An air cylinder that tilts a clamp head is hung by its rear fork from a bracket on the mast. The bracket is a 15.88 mm steel plate with a 32 mm hole, too thin to carry the bearing bush by itself. Design the piece that holds the bush in that hole.

From the bracket's mid-plane: the fork's ears stand 16.1 mm to each side, 32.2 mm apart. The bush is sintered bronze, 22.225 mm outside, 31.75 mm long, pressed in, and runs on a 19.05 mm pin. The cylinder pushes or pulls with up to 3.2 kN and rocks by about 5.6 degrees. The piece will be joined to the bracket for good, before the bush goes in. Indoors; 20 a year.

The bush needs support over nearly its whole length, which the 15.88 mm bracket cannot give. A short boss welded through the hole does this, and only this piece has to be thick.

It is sawn from 31.75 mm round S355 bar, which drops into the 32 mm hole without turning. At 31 mm long it leaves 0.6 mm to each ear. The bush stands slightly proud, so the ears rub on bronze and not on steel. Each end projects 7.6 mm from the bracket, room for a 4 mm fillet all round.

The 22.225 mm seat is drilled and reamed after welding, as the heat would distort a finished bore. It leaves a 4.8 mm wall. One mouth has a 0.5 mm chamfer to start the bush. Pressure on the bush is 3,211 / (19.05 × 31.75) = 5.3 MPa.

The part in CadQuery (millimetres):

```python
"""Eye boss, from one end along z; the bracket's mid-plane lies at z = 15.5."""

import cadquery as cq

LEAD = 0.5
BOSS_D = 31.75
BOSS_L = 31
REAR_BUSH_OD = 22.225

result = (
    cq.Workplane("XY")
    .circle(BOSS_D / 2)
    .circle(REAR_BUSH_OD / 2)
    .extrude(BOSS_L)
    # chamfered mouth
    .faces(">Z")
    .edges(cq.selectors.RadiusNthSelector(0))
    .chamfer(LEAD)
)
```
